Board lies on this surface while a head lays glue on it, and switchable magnetic stops hold the board in place at any spot and angle. The surface fits between side walls 1,830 mm apart and runs 1,075 mm back from the machine's front to a guide support. Measured from the front edge, three 40 mm bearers lie under it, centred at 100, 538 and 976 mm. M4 threads wait in the first and last bearer, 899 mm either side of the middle, and in three lugs at 1,057 mm, in the middle and 740 mm either side. It carries 500 N anywhere. Spilt glue is wiped or scraped off, and sheets must slide freely. Forty are needed a year.

Magnets and wet glue together settle the material. Stainless 430 is ferritic, so the stops hold, and it needs no paint that a scraper would lift. Austenitic 304 would resist glue as well but let the magnets slide.

The sheet is 3 mm thick. In the middle of a 438 mm bay, 500 N bends it about 3 mm (0.0169 x 500 x 438² / 494,500, taking the bay as simply supported). It springs back there, and the weight stays near 46.5 kg, edge strips included.

The side edges need strips under them, for nothing else holds them up between the bearers. Halfway along a bay, 500 N bends a plain edge about 11 mm (0.0587 x 500 x 438² / 494,500). Spread over 80 mm, as by a hand, the load brings about 243 N/mm² (0.73 x 500 x 6 / 3²), and 430 may yield at 205. So a strip of 430, 30 x 3 mm and 390 mm long, stands on edge under each side of both bays, 15 mm in from the sheet's edge, where it clears the screw heads on the walls. Even alone and over the full 438 mm, such a strip bends 0.65 mm under 500 N (500 x 438³ / (48 x 200,000 x 6,750)) and sees 122 N/mm² (500 x 438 / 4 / 450). The sheet outside it sees about 63 N/mm² (500 / 80 x 15 x 6 / 3²).

The strips are stitch welded, with a stitch right at each end, where they hang from the sheet. They stop 4 mm short of the bearers, so the sheet can't slide in along these: it is carried in 35 mm high and lowered.

It is laser cut to 1,829 x 1,074.5 mm, which leaves 0.5 mm to each wall and to the support.

Seven M4 countersunk screws hold it, so nothing stands up to catch a sheet. Their 5 mm holes give no room to meet threads in a welded frame: a countersunk head centres itself, and a thread 0.5 mm out would lift it 0.5 mm above the sheet. So after cutting and welding, the sheet is laid in place on pointed transfer screws set in the frame's own threads, and the holes are drilled and countersunk where these mark it.

CAD program (FreeCAD, mm):

```python
"""Table top. y = 0 lies 685 mm behind the front edge, and z = 0 is the upper face."""

import FreeCAD as App
import Part
from FreeCAD import Vector

SIDES = (-1, 1)


def about(size, middle=0):
    return middle - size / 2, middle + size / 2


FLAT_HEAD = {4: (8.96, 2.5), 5: (11.2, 3), 6: (13.44, 4)}  # diameter, key
WIDTH, DEPTH, WALL = 1980, 1370, 75
TABLE_T = 3
SEAM = 0.5
OUT_X, REAR_Y = WIDTH / 2, DEPTH / 2
IN_X = OUT_X - WALL
BETWEEN = 2 * (IN_X - SEAM)  # length of what lies between the walls
TUBE = 40
HALF = TUBE / 2
POST_Y = 414
BEARER_YS = (291, -585)
BAY_YS = [(y + sum(BEARER_YS) / 2) / 2 for y in BEARER_YS]  # a third bearer lies midway
EDGE_STRIP_T, EDGE_STRIP_H, EDGE_STRIP_L, EDGE_STRIP_IN = 3, 30, 390, 15
TABLE_SCREW_X, TABLE_LUG_XS, TABLE_LUG_Y = 899, (-740, 0, 740), 372
CABINET_Y = POST_Y - HALF
RAIL_Y = 415
SUPPORT_T = 4
SUPPORT_FRONT = CABINET_Y - SUPPORT_T - RAIL_Y


def block(xs, ys, zs):
    return Part.makeBox(xs[1] - xs[0], ys[1] - ys[0], zs[1] - zs[0], Vector(xs[0], ys[0], zs[0]))


def countersink(spots, m, hole):
    r, head_r = hole / 2, FLAT_HEAD[m][0] / 2
    sink = head_r - r  # 90 degree head
    tools = []
    for x, y, z in spots:
        tools.append(Part.makeCylinder(r, 2 * TABLE_T, Vector(x, y, z - 2 * TABLE_T)))
        tools.append(Part.makeCone(r, head_r, sink, Vector(x, y, z - sink)))
    return tools


top = block(about(BETWEEN), (-REAR_Y, RAIL_Y + SUPPORT_FRONT - SEAM), (-TABLE_T, 0))
strips = []
for s in SIDES:
    for y in BAY_YS:  # strips stitch welded under the side edges, between the bearers
        strips.append(block(about(EDGE_STRIP_T, s * (BETWEEN / 2 - EDGE_STRIP_IN)), about(EDGE_STRIP_L, y), (-TABLE_T - EDGE_STRIP_H, -TABLE_T)))
top = top.multiFuse(strips).removeSplitter()
top = top.cut(countersink([(s * TABLE_SCREW_X, y, 0) for s in SIDES for y in BEARER_YS] + [(x, TABLE_LUG_Y, 0) for x in TABLE_LUG_XS], 4, 5))

result = top.removeSplitter()
Part.show(result)
```
